Four of these carry the two tubes on which a robot's seat and lifting handles are mounted.

- Below: a flat 3 mm rim, here a strip 20 mm wide that runs along under the tube, with an M5 thread in the rib under it.
- Above: a level tube of 25 mm diameter, its axis 55 mm over the rim and crossing the thread's axis.
- An M5 screw passes down through tube, post and rim into the rib.
- Load on each: 123 N down from a 50 kg payload, or 175 N up when the machine is lifted.
- The tube may not roll or shift sideways on the post before the screw is tight.

The robot is used indoors, and one is built a year.

At these loads a post only has to stand square and hold the tube in place. The long M5 screw takes the lifting pull and clamps the stack, so the post works in compression.

I make it a block of 6061, 24 mm wide across the tube and 20 mm along it. Its foot overhangs the rim's strip by 2 mm on each side, and the 20 mm that bear are ample to keep it square. Its top is a 25 mm round saddle, 6 mm deep, which grips about 21 mm of the tube's width. That keeps the tube from shifting sideways and stops the post turning on its single screw. The saddle's floor is 42.5 mm above the rim, which puts the tube's axis at 55 mm.

The outline is the same all along the tube's direction, so the block lies on its side and saddle and flanks are milled in one set-up. The 5.5 mm screw hole is then drilled down the middle in a jig. It is anodised black.

CAD program (CadQuery, mm):

```python
"""Tube post."""

import cadquery as cq

CLEAR = {3: 3.4, 4: 4.5, 5: 5.5, 6: 6.6}
PELVIS_Z = 806
FLOOR_T, WALL_H, RIM_T = 10, 80, 3
DECK_Z = PELVIS_Z + FLOOR_T
RIM_Z = DECK_Z + WALL_H
TOP_Z = RIM_Z + RIM_T
CROSS_D = 25
CROSS_Z = 954
POST_W, POST_T, POST_SADDLE = 24, 20, 6

cross_tube = (
    cq.Workplane("YZ")
    .center(0, CROSS_Z - TOP_Z)
    .circle(CROSS_D / 2)
    .extrude(POST_T, both=True)
)

post = (
    cq.Workplane("XY")
    .box(
        POST_T,
        POST_W,
        CROSS_Z - TOP_Z - CROSS_D / 2 + POST_SADDLE,
        centered=(True, True, False),
    )
    .cut(cross_tube)
    .faces("<Z")
    .workplane(origin=(0, 0, 0))
    .hole(CLEAR[5])
)

result = post
```
